- Last turning piece of a robot arm: it carries the tool and covers the joint behind.
- Datum: tool face, on the joint axis; heights run towards the arm.
- Tool side to ISO 9409-1-50-4-M6: four M6 on a 50 circle, 6 mm dowel hole on the same circle, 31.5 recess, 63 pilot, the last two at least 6 deep.
- Joint output face at 20: 62.9 across, eight M3 threads on a 55 circle, the first at 22.5°, and a 4 mm dowel opposite the tool's. A circuit board covers its middle to 46.2.
- A lip seal, 63 × 73 × 6, runs on the joint's body. Fixed screw heads begin at 53 and need an 81 bore. The wrist begins at 57.
- Two M8 × 1 cable sockets on opposite sides; their leads go up the centre.
- 5 kg payload, 70 N m peak torque, splashes.
- 1,500 a year.

Nearly every surface here is round about one axis, so I turn it from 6061 and mill only the holes. It is a cup 56 long: a thick floor towards the tool and an 86 mm sleeve that reaches over the joint. At the rim the sleeve is 2.5 thick round the 81 bore.

The floor has to hold two screw patterns. The M3 screws that fix the flange are driven from the tool side through 6 mm wells, turned 22.5° from the M6 threads, which leaves 4.5 mm of metal between them.

Behind the recess lies a chamber of 40 diameter where the socket leads bend inwards. The cross holes from the sockets run 24 deep and open into it. Only 2 mm separates chamber and recess, but no load passes there. The M6 threads are blind, 10 deep, so coolant can't follow them. The M3 holes do go through to the joint, so a bonded seal washer, 5.7 across and 1 thick, has to lie under each head. Anodising protects the face from tool changes.

The part in FreeCAD (millimetres):

```python
"""Tool flange. The tool face lies at z = -70, and z runs towards the arm."""

import math
import FreeCAD as App
import Part
from FreeCAD import Vector

FLANGE_REACH = 145
GAP = 1  # between two links
SEAT = 75  # from the link's corner to the seat of the drive
SLIP = 0.03
PITCH = {2.5: 0.45, 3: 0.5, 4: 0.7, 5: 0.8, 6: 1, 8: 1.25, 10: 1.5}
TAP_DRILL = {2.5: 2.05, 3: 2.5, 4: 3.3, 5: 4.2, 6: 5, 8: 6.8, 10: 8.5}
CLEAR = {2.5: 2.9, 3: 3.4, 4: 4.5, 5: 5.5, 6: 6.6, 8: 9}
DOWEL_SLIP = 4.1
RING_END = 88
FLANGE = 5
SEAL_WIDTH = 6
PILOT = 6


def polar(radius, angle):
    return radius * math.cos(math.radians(angle)), radius * math.sin(math.radians(angle))


def circle(diameter, count, first=None):
    """Places on a bolt circle; they straddle the x axis unless the first angle is given."""
    return [polar(diameter / 2, (180 / count if first is None else first) + 360 * k / count) for k in range(count)]


class SLIM:
    """One size of joint, with the levels and hole patterns that follow from its catalogue parts."""
    flange, body, length, spline = 79, 63, 37, 8
    mount_m = 4
    sensor = 8
    link_circle, link_n, link_m, web = 55, 8, 3, 6
    spline_z = -FLANGE - spline
    output_z = -FLANGE - length
    face_z = output_z - sensor
    seal = body + 10
    window = link_circle - 2 * link_m - 1
    link_holes = circle(link_circle, link_n)
    link_dowel = circle(link_circle, 1, 180)


SLEEVE, SOCKET_LEVEL = 86, 130
TOOL_PILOT, TOOL_RECESS, TOOL_PIN, TOOL_STEP, TOOL_DEPTH = 63, 31.5, 6, 6, 6  # ISO 9409-1-50-4-M6
TOOL_HOLES, TOOL_DOWEL, TOOL_THREAD = circle(50, 4), circle(50, 1, 0), 10  # ISO 9409-1-50-4-M6
TOOL_Z, SOCKET_Z, CHAMBER, CHAMBER_DEPTH = SEAT - FLANGE_REACH, SEAT - SOCKET_LEVEL, 40, 12
RIM = SEAT - RING_END - GAP


def broken(points):
    """An outline with its chamfers: a point (u, v, c) loses c along both of its edges."""
    out = []
    for k, p in enumerate(points):
        if len(p) == 2:
            out.append(p)
            continue
        for q in (points[k - 1], points[(k + 1) % len(points)]):
            share = p[2] / math.dist(p[:2], q[:2])
            out.append((p[0] + (q[0] - p[0]) * share, p[1] + (q[1] - p[1]) * share))
    return out


def outline(points):
    corners = [Vector(x, 0, z) for x, z in broken(points)]
    return Part.Face(Part.makePolygon(corners + corners[:1]))


def turned(points):
    """A half section (radius, z), revolved."""
    return outline(points).revolve(Vector(0, 0, 0), Vector(0, 0, 1), 360)


def pins(places, diameter, z0, z1):
    return [Part.makeCylinder(diameter / 2, abs(z1 - z0), Vector(x, y, min(z0, z1))) for x, y in places]


def blind(places, m, z0, z1):
    """Tapped holes from z0 to z1, drilled two pitches deeper."""
    end = z1 + math.copysign(2 * PITCH[m], z1 - z0)
    return pins(places, m, z0, z1) + pins(places, TAP_DRILL[m], z0, end)


def socket_steps():
    """The bores that take a drive's output, from the rim to the floor: room for the screw heads, seal seat, relief and pilot."""
    d = SLIM
    lip = d.spline_z - d.mount_m - 1.5
    wide, seal, relief, pilot, floor = d.flange / 2 + 1, d.seal / 2, d.body / 2 + 2, d.body / 2, d.face_z
    return [(wide, RIM, 0.5), (wide, lip), (seal, lip, 0.5), (seal, lip - SEAL_WIDTH), (relief, lip - SEAL_WIDTH),
            (relief, floor + PILOT), (pilot, floor + PILOT, 0.5), (pilot, floor)]


def flange_profile():
    floor = SLIM.face_z
    return [(0, TOOL_Z + TOOL_DEPTH), (TOOL_RECESS / 2, TOOL_Z + TOOL_DEPTH), (TOOL_RECESS / 2, TOOL_Z, 0.5),
            ((TOOL_PILOT - SLIP) / 2, TOOL_Z, 0.3), ((TOOL_PILOT - SLIP) / 2, TOOL_Z + TOOL_STEP),
            (SLEEVE / 2, TOOL_Z + TOOL_STEP, 2), (SLEEVE / 2, RIM, 0.5), *socket_steps(),
            (SLIM.window / 2, floor), (SLIM.window / 2, floor - 5),
            (CHAMBER / 2, floor - 5), (CHAMBER / 2, floor - CHAMBER_DEPTH), (0, floor - CHAMBER_DEPTH)]


d = SLIM
flange = turned(flange_profile())
flange = flange.cut(pins(d.link_holes, CLEAR[d.link_m], TOOL_Z, d.face_z) + pins(d.link_dowel, DOWEL_SLIP, d.face_z, d.face_z - 5))
flange = flange.cut(pins(d.link_holes, 6, TOOL_Z, d.face_z - d.web))
flange = flange.cut(blind(TOOL_HOLES, 6, TOOL_Z, TOOL_Z + TOOL_THREAD) + pins(TOOL_DOWEL, TOOL_PIN, TOOL_Z, TOOL_Z + 8))
for side in (1, -1):
    place = Vector(0, side * (SLEEVE / 2 - 1), SOCKET_Z)
    outward, inward = Vector(0, side, 0), Vector(0, -side, 0)
    flange = flange.cut(Part.makeCylinder(6, 2, place, outward))
    flange = flange.cut(Part.makeCylinder(4, 7, place, inward))
    flange = flange.cut(Part.makeCylinder(3.5, 24, place, inward))

result = flange.removeSplitter()
Part.show(result)
```
